Where a flat three-core lead leaves a servo case, this part keeps out rain and grit and stops the cores from chafing. The cores are 1.3 mm thick and lie side by side, joined by webs 0.7 mm thick. Measured from the lead's axis, the notch in the 2.4 mm case wall is 5.5 mm wide and runs from 1.5 mm below to 1.45 mm above; it is open downward until a flat lid closes it. Inside, the wall is the end of a bay 14 mm wide with corners of 5 mm radius. Outside the wall 8 mm is free. The lead gets tugged and bent by rental users, there is some grease inside, and 5,000 are needed a year.

Sealing an open notch calls for a plug that is bigger than its hole and gets squeezed when the lid goes on. I mould it in NBR, which stands grease.

The neck is 0.2 mm oversize at each side and at the top. It is held in the wall from both sides: inside by a keeper 7 mm wide and 0.9 thick, outside by a step 6.6 mm wide and a flange of 7.8 x 5.7 mm. A tug on the lead would have to fold the keeper to pull it through; the step and the flange only stop it from being pushed in. The cores themselves are held only by the squeeze, and that grip is to be tested.

Beyond the flange a nose runs on for 3.4 mm and tapers from 6 x 3.4 to 5.4 x 2.9 mm, so the lead bends over soft rubber and not at the metal edge. In all it stands out 5.1 mm. The passage follows the three round cores; a plain oval would leave gaps between them. A blade in the mould forms it.

The part in CadQuery (millimetres):

```python
"""Grommet. The origin lies on the lead's axis, in the case's end face."""

import cadquery as cq

case_l = 40
bottom_seam_z = 3
bay_from_x = -17.6
bay_w = 14
bay_r = 5
core_d = 1.3
lead_z = 4.5
notch_w, notch_h, grommet_squeeze = 5.5, 2.95, 0.2
ribbon_web = 0.7
step_l, step_w, step_h = 0.4, 6.6, 4.2
flange_l, flange_w, flange_h, flange_r = 1.3, 7.8, 5.7, 0.5
nose_l, nose_root, nose_tip, nose_r = 3.4, (6, 3.4), (5.4, 2.9), 0.9
keeper_l, keeper_w, keeper_h = 0.9, 7, 3.8


def rounded_rect(w, h, r):
    return cq.Sketch().rect(w, h).vertices().fillet(r).reset()


def lead_slot_plan():
    """The grommet's passage follows the ribbon's three cores."""
    return (
        cq.Sketch()
        .rect(2 * core_d, ribbon_web)
        .push([(-core_d, 0), (0, 0), (core_d, 0)])
        .circle(core_d / 2)
        .reset()
        .clean()
    )


wall, neck_z = case_l / 2 + bay_from_x, bottom_seam_z - lead_z

nose = (
    cq.Workplane("YZ", origin=(-step_l - flange_l, 0, 0))
    .placeSketch(
        rounded_rect(*nose_root, nose_r),
        rounded_rect(*nose_tip, nose_r).moved(cq.Location(cq.Vector(0, 0, -nose_l))),
    )
    .loft()
)
flange = (
    cq.Workplane("YZ", origin=(-step_l, 0, 0))
    .placeSketch(rounded_rect(flange_w, flange_h, flange_r))
    .extrude(-flange_l)
)
step = (
    cq.Workplane("YZ")
    .placeSketch(rounded_rect(step_w, step_h, flange_r))
    .extrude(-step_l)
)

# The neck fills the notch, and the keeper bears on the inside of the wall
neck = cq.Workplane("XY", origin=(0, 0, neck_z)).box(
    wall + keeper_l,
    notch_w + 2 * grommet_squeeze,
    notch_h + grommet_squeeze,
    centered=(False, True, False),
)
keeper = (
    cq.Workplane("XY", origin=(wall + bay_w / 2, 0, neck_z))
    .placeSketch(rounded_rect(bay_w, bay_w, bay_r))
    .extrude(keeper_h)
    .intersect(
        cq.Workplane("XY", origin=(0, 0, neck_z)).box(
            wall + keeper_l, keeper_w, keeper_h, centered=(False, True, False)
        )
    )
)
lead_slot = (
    cq.Workplane("YZ").placeSketch(lead_slot_plan()).extrude(2 * nose_l, both=True)
)

result = nose.union(flange).union(step).union(neck).union(keeper).cut(lead_slot)
```
